Design the fixed contact of a finger switch; two face each other across a sliding plunger. Origin on the plunger's axis, x forward, y sideways.

The plastic housing has a front wall at x = -5 and is open behind x = -17. In its side is a groove, 2.3 mm wide at the front and 1 degree wider toward the rear in all, whose floor lies at y = 3.4 at the front and leans out to 3.5 at the rear. The groove is undercut by 0.06 mm a side. A metal ring, 5.3 mm across, comes forward on the plunger and must land on both contacts at x = -5.3, with about 0.2 N on each. The shank in front of the ring is 3.5 mm thick and must not touch.

A 0.8 mm wire is soldered on before the contact goes in. A cap leaves room back to x = -20.2 and out to y = 4.3. The current is a few milliamperes at 5 V. 200,000 pieces a year.

With only 0.2 N and a few milliamperes, an oxide film could stop the signal, so the surface is gold. The body is brass strip, 0.3 mm thick, which solders and stamps well.

The shape is an L. The foot lies flat on the front wall, which backs it when the ring lands. It reaches in to y = 1.95, so the ring overlaps it by 0.7 mm while the shank passes 0.2 mm away.

The leg is 2.2 mm wide and lies in the groove, from y = 3.1 to 3.4. It meets the floor at the front; at the housing's rear 0.1 mm stays free between them. Between x = -10.5 and -7.5, a tang on each edge widens it to 2.51 mm. The tangs slope in front and are steep behind, so the contact presses in and does not back out.

The leg runs 3 mm out of the housing as a solder tag with a 0.8 mm eye. Strip and wire together reach y = 4.2, inside the cap.

CAD program (CadQuery, mm):

```python
"""Contact. An L: its foot lies on the front wall and its leg in the housing's groove. The wire is soldered to the outside of its tag before it goes in.
Origin on the plunger's axis."""

import math
import cadquery as cq

DRAFT = 1
TAPER = math.tan(math.radians(DRAFT))
SENSOR_REAR = -17
SENSOR_FRONT = -3.5
SENSOR_WALL = 1.5
TAG_L = 3
TAG_EYE = 0.8
STRIP_T = 0.3
CONTACT_W = 2.2
CONTACT_TIP = 1.95
CONTACT_Y, TANG_X, TANG_L, TANG_BITE, DOVETAIL = 3.1, -10.5, 3, 0.04, 0.06  # a leg's inner face; a tang on each of its edges bites into the dovetailed groove
CHAMBER_FRONT = SENSOR_FRONT - SENSOR_WALL
GROOVE_W = CONTACT_W + 0.1  # at the chamber's front wall
TANG_W = round(GROOVE_W + (CHAMBER_FRONT - TANG_X - TANG_L / 2) * TAPER + DOVETAIL + 2 * TANG_BITE, 2)


def tang():
    """The corners of a tang on a contact's edge, as (x, from the leg's middle): steep behind, so that it does not back out."""
    return [(TANG_X - 0.1, CONTACT_W / 2), (TANG_X, TANG_W / 2), (TANG_X + TANG_L / 2, TANG_W / 2), (TANG_X + TANG_L, CONTACT_W / 2)]


tail, outer = SENSOR_REAR - TAG_L, CONTACT_Y + STRIP_T
contact = (
    cq.Workplane("XY", origin=(0, 0, -CONTACT_W / 2))
    .polyline([(tail, CONTACT_Y), (CHAMBER_FRONT - STRIP_T, CONTACT_Y), (CHAMBER_FRONT - STRIP_T, CONTACT_TIP), (CHAMBER_FRONT, CONTACT_TIP), (CHAMBER_FRONT, outer), (tail, outer)])
    .close()
    .extrude(CONTACT_W)
    .edges(cq.selectors.NearestToPointSelector((CHAMBER_FRONT, outer, 0)))
    .fillet(2 * STRIP_T)
    .edges(cq.selectors.NearestToPointSelector((CHAMBER_FRONT - STRIP_T, CONTACT_Y, 0)))
    .fillet(STRIP_T)
)
tangs = (
    cq.Workplane("XZ", origin=(0, outer, 0))
    .polyline([(x, -z) for x, z in tang()] + tang()[::-1])
    .close()
    .extrude(STRIP_T)
)
eye = cq.Workplane("XZ", origin=(tail + TAG_L / 2, outer, 0)).circle(TAG_EYE / 2).extrude(STRIP_T)

result = contact.union(tangs).cut(eye)
```
